- Closes the lower right side of an electrics bay toward a rack bay and a wet room behind it.
- Datum: x from the left face of the upright cheek above it, y from the housing's front, z from the base plate.
- The cheek is 4 mm thick and stands at z 146. The rack bay begins at x 46.
- A front skin fills y 0 to 2; the rear wall begins at y 520, but reaches down only to z 120. Below that, electrics bay and wet room are open to each other behind y 520.
- A low-voltage loom crosses to the wet room between y 497 and y 517, z 22 to 42.
- Two sheathed mains cables cross at y 501 and y 513, z 113.5, in grommets made for 9.5 mm holes in 2 mm sheet.
- Spilled water may stand 10 mm deep in the wet room and must not reach the electrics.
- Painted with the housing; 200 a year.

One sheet can be both the wall beside the racks and the step under the cheek. I bend it once, from 2 mm 5052 aluminium, which is also the sheet that the grommets need. It is 518 mm long and fits between front skin and rear wall. The step is 46 mm wide and carries the cheek on its inner edge.

The loom could pass through a notch open to the floor, but then spilled water would follow it. I cut a gate that starts 18 mm above the base plate. The sill stands 8 mm above the 10 mm of water, but a sill alone would not keep the bay dry: the water would run round the open rear edge at its full depth, and seep under a bottom edge that only stood on the base plate. So the housing is set down into a 4 mm bead of neutral-cure silicone sealant under the whole bottom edge; whoever lifts the housing off cuts the bead, and lays a new one. For the rear edge I ask the base plate's designer for a plastic strip 18 mm high, 6 mm thick and 130 mm long, bedded in the same sealant at y 522 to 528. It leaves 2 mm to this part and to the housing's left side, and sealant fills both gaps once the housing stands. I ask the wiring's designer to lift the two mains leads that cross there, 8 and 12 mm above the base plate, over the strip. Without the strip the bay does not stay dry. The gate is 28 mm high and runs out to the rear edge.

The mains cables have two round holes of their own, more than 60 mm above the gate. The part is welded in and powder-coated with the housing.

The part in FreeCAD (millimetres):

```python
"""Ledge. Against the brief's datum, x is 90 more and z is 54 more here; y is the same."""

import math

import FreeCAD as App
import Part
from FreeCAD import Vector

LEFT = Vector(-1, 0, 0)


def pair(middle, apart):
    return middle - apart / 2, middle + apart / 2


grommet_hole = 9.5
foot_h, base_t = 46, 8
base_z = foot_h + base_t
face_t = 4
skin_t = 2
wall_y = 520
shoulder_x = 94
ledge_x, ledge_z = 136, 200
deck_z = 178
deck_under = deck_z - face_t
loom_y = 506.5
loom_gate = ((loom_y - 14, wall_y), (base_z + 18, base_z + 46))
duct_y = (495, 519)
mains_ys, mains_z = pair(sum(duct_y) / 2, 12), deck_under - 6.5  # the two mains cables

# The section of a bent sheet. The bend has the inside radius skin_t.
inside, outside = skin_t, 2 * skin_t
bend_x, bend_z = ledge_x - outside, ledge_z - outside
tip_x = shoulder_x - face_t


def on_section(x, z):
    return Vector(x, wall_y, z)


def bend(r):
    """The quarter arc of radius r about the bend's centre, from the upright to the top."""
    d = r * math.sqrt(0.5)
    return Part.Arc(
        on_section(bend_x + r, bend_z),
        on_section(bend_x + d, bend_z + d),
        on_section(bend_x, bend_z + r),
    ).toShape()


def line(a, b):
    return Part.LineSegment(on_section(*a), on_section(*b)).toShape()


section = Part.Wire([
    line((ledge_x, base_z), (ledge_x, bend_z)),
    bend(outside),
    line((bend_x, ledge_z), (tip_x, ledge_z)),
    line((tip_x, ledge_z), (tip_x, ledge_z - skin_t)),
    line((tip_x, ledge_z - skin_t), (bend_x, ledge_z - skin_t)),
    bend(inside),
    line((ledge_x - skin_t, bend_z), (ledge_x - skin_t, base_z)),
    line((ledge_x - skin_t, base_z), (ledge_x, base_z)),  # the bottom edge stands in a bead of sealant
])
ledge = Part.Face(section).extrude(Vector(0, -(wall_y - skin_t), 0))

gate_y, gate_z = loom_gate
gate = Part.makeBox(
    skin_t, gate_y[1] - gate_y[0], gate_z[1] - gate_z[0],
    Vector(ledge_x - skin_t, gate_y[0], gate_z[0]),
)
holes = [Part.makeCylinder(grommet_hole / 2, skin_t, Vector(ledge_x, y, mains_z), LEFT) for y in mains_ys]

result = ledge.cut([gate] + holes).removeSplitter()
Part.show(result)
```
